We need 12 lift blocks a year, six to a boat. Two lie in line under each of three decks of a flooded model submarine. Each must lift at least 0.8 N in fresh water and keep its volume 5 m down.

Take x across and z up from the hull's axis, y forward from the deck's aft seam. The room runs from y = 8.5 to 188. Above is the deck's skin, inner radius 48.4 mm, with two 3 mm wide lands at x = ±8 whose undersides lie at z = 46.3. Below, two tubes reach up to z = 24.5. At the sides a lip of inner radius 46 mm stands up to z = 31.

Under one deck, two screws with 5.5 mm heads sit on the centreline at y = 108 and 148, above the block. A driver must reach them from below. Air must be able to pass along the crown.

Lift is volume, so the block fills the room between tubes and deck with a section that can be cut from one strip. It is 66 mm wide, from z = 25 to 46.3, and two bevels a side follow the skin: every corner stays within radius 47.9 mm. The flat top, 24 mm wide, bears on the two lands, and the space between them is the air way.

At 85 mm long, two blocks fit the room with some to spare. Each holds 99 cm³. In closed-cell polystyrene of 40 kg/m³ that lifts 99 × 0.96 = 95 g, or 0.93 N.

With the forward block starting at y = 94.5, the screws lie 13.5 and 53.5 mm from its end, so two 7 mm holes go through there. All the blocks get them. That costs 1.6 cm³ each and leaves only one kind to saw and drill.

The model, in build123d:

```python
"""Foam block. y = 0 is its own aft end, not the deck's seam; x and z run from the hull's axis."""

from build123d import *

SAIL_Y = 68
SAIL_SCREW_YS = (40, 80)
FOAM_Z, FOAM_L, FOAM_Y, FOAM_PITCH = 46.3, 85, 9, 85.5
FOAM_HOLE_YS, FOAM_HOLE_D = [SAIL_Y + y - FOAM_Y - FOAM_PITCH for y in SAIL_SCREW_YS], 7  # the way to the sail's screws
FOAM_SECTION = [(-33, 25), (33, 25), (33, 34), (23, 41.6), (12, FOAM_Z), (-12, FOAM_Z), (-23, 41.6), (-33, 34)]
DOWN = (Align.CENTER, Align.CENTER, Align.MAX)
FORWARD = (0, 1, 0)


def station(y):
    """The plane across the hull at y; its axes are x and z, and it faces astern."""
    return Plane.XZ.offset(-y)


def outline(points, plane=Plane.XY):
    with BuildSketch(plane) as sketch:
        with BuildLine():
            Polyline(points, close=True)
        make_face()
    return sketch.sketch


def bore(places, d, depth):
    """Flat-bottomed holes down from each place, in the part that is being built."""
    with Locations(*places):
        Cylinder(d / 2, depth, align=DOWN, mode=Mode.SUBTRACT)


with BuildPart() as foam:
    extrude(outline(FOAM_SECTION, station(0)), amount=FOAM_L, dir=FORWARD)
    bore([Pos(0, y, FOAM_Z) for y in FOAM_HOLE_YS], FOAM_HOLE_D, FOAM_Z)

result = foam.part
```
